At the bottom of the drone's leg sits a rubber ball on a metal stud. Your part is the collar that shrouds the joint and steadies the ball sideways.

Heights are from the floor, on the leg's axis. The leg is 6 mm square with 1 mm corner radii. It ends at 22 mm, where a 30° cone brings it down to a 5.4 mm circle. The stud's 5.8 mm nose meets that end, and its 8 mm shank ends in a shoulder at 19.5 mm. The ball is 15 mm across at 7.5 mm height, 14.9 mm at 10 mm and 14.4 mm at its flat top, which is at 13.3 mm.

A fall puts 450 N up through ball, stud and leg; that must not pass through your part. It should not turn on the leg, and it must come off once the stud is out. It is dragged through grit and knocks on stones. 2,000 a year.

The 450 N has its own metal path, so the first rule is to stay out of it. The floor between shoulder and leg is 2.5 mm thick, as long as the stud's nose. The nose is meant to bear on the leg, and the shoulder only to keep the socket from falling off. The floor lies on the shoulder without a gap, so its seat has to stay clear of the leg's cone. A seat only 0.04 mm wider than the cone would clear it by 0.03 mm in height, less than a moulding varies. A socket moulded slightly thick would be clamped before the nose meets the leg, and then the 450 N would run through it. So the seat is 0.2 mm wider than the cone, which gives the socket about 0.17 mm of play in height. The floor's underside stays at 19.5 mm, so the ball's flat top keeps the 0.2 mm of air above it.

PA6 is tough against stones and moulds easily in this shape. The lower cup starts at 8 mm height, 17.6 mm across, and surrounds the ball with 0.1 to 0.4 mm of room, so a side push is caught early.

Above, a square pocket 21 mm long fits the leg with 0.15 mm of play at its foot and opens upward for draft. It stops the socket turning. The outside tapers to 7.8 mm across flats at the top, where the wall is about 0.6 mm. The core draws down, the pocket's pin up.

CAD program (FreeCAD, mm):

```python
"""Foot socket."""

import math
import FreeCAD as App
import Part
from FreeCAD import Vector

DRAFT = 0.6
RIM_ROUND = 0.5
LEG_W, LEG_R, LEG_Z, LEG_L = 6, 1, 22, 298
LEG_END, LEG_LEAD = 5.4, 30  # the cone at the leg's lower end: its small diameter, and its angle from the axis
BALL_D, BALL_TOP = 15, 13.3
SOCKET = [(8, 8.8, 8.8), (12, 8.5, 8.6), (18, 7.4, 7.6), (26, 5.6, 6.2), (34, 4.5, 5.3), (43, 3.9, 4.7)]  # z, flat, ridge; the top rim keeps a wall
SOCKET_FLOOR = 2.5
STUD_Z = 10
STUD_SHANK = 8
STUD_NOSE = 5.8


def polar(r, angle, z=0.0):
    return Vector(r * math.cos(math.radians(angle)), r * math.sin(math.radians(angle)), z)


def lean(height, angle=DRAFT):
    return height * math.tan(math.radians(angle))


def closed(points):
    curve = Part.BSplineCurve()
    curve.interpolate(Points=points, PeriodicFlag=True, Parameters=[float(i) for i in range(len(points) + 1)])
    return Part.Wire([curve.toShape()])


def rounded_square(z, flat, ridge):
    """A section between a circle and a square, by the distances of its flats and of its corners from the axis."""
    power = 1 / (0.5 - math.log2(ridge / flat))
    reach = lambda p: flat / (abs(p.x) ** power + abs(p.y) ** power) ** (1 / power)
    return closed([polar(reach(polar(1, a)), a, z) for a in range(0, 360, 9)])


def filleted_square(width, radius, z):
    """A square with round corners, centred on the axis."""
    reach = (width / 2 - radius) * math.sqrt(2)
    edges = []
    for a in range(0, 360, 90):
        centre, following = polar(reach, a + 45, z), polar(reach, a + 135, z)
        side = polar(radius, a + 90)
        edges.append(Part.makeCircle(radius, centre, Vector(0, 0, 1), a, a + 90))
        edges.append(Part.LineSegment(centre + side, following + side).toShape())
    return Part.Wire(edges)


def taper(d, root, tip, draft=DRAFT):
    """A round boss or core pin between two heights: d across at its tip, wider at its root."""
    length = abs(tip - root)
    return Part.makeCone(d / 2 + lean(length, draft), d / 2, length, Vector(0, 0, root), Vector(0, 0, tip - root))


def leg_cone(play=0.0):
    """All that lies inside the lead-in of the leg's lower end."""
    return taper(LEG_END + play, LEG_L, 0, LEG_LEAD)


floor, mouth_z, top = LEG_Z - SOCKET_FLOOR, SOCKET[0][0], SOCKET[-1][0]
r, bore = BALL_D / 2, STUD_NOSE / 2 + 0.1

socket = Part.makeLoft([rounded_square(*row) for row in SOCKET], True, False, False, 8)
socket = socket.makeFillet(RIM_ROUND, [e for e in socket.Edges if e.CenterOfMass.z < mouth_z + 0.01])

profile = [(0, mouth_z), (r + 0.4, mouth_z), (r + 0.2, mouth_z + 0.4), (r + 0.1, STUD_Z + 1), (r - 0.2, BALL_TOP + 0.2), (6.2, BALL_TOP + 0.2), (5.5, 17), (STUD_SHANK / 2 + 0.3, floor),
           (bore + 0.2, floor), (bore, floor + 0.3), (bore, LEG_Z + 1), (0, LEG_Z + 1), (0, mouth_z)]
cavity = Part.Face(Part.makePolygon([Vector(x, 0, z) for x, z in profile]))
socket = socket.cut(cavity.revolve(Vector(0, 0, 0), Vector(0, 0, 1), 360))

spread = lean(top - LEG_Z)
pocket = Part.makeLoft([filleted_square(LEG_W + 0.15, LEG_R + 0.1, LEG_Z),
                        filleted_square(LEG_W + 0.15 + 2 * spread, LEG_R + 0.1 + spread, top)], True, True)
pocket = pocket.common(leg_cone(0.2).translated(Vector(0, 0, LEG_Z)))  # 0.17 of play in height, so the stud's nose meets the leg first
socket = socket.cut(pocket)

result = socket
Part.show(result)
```
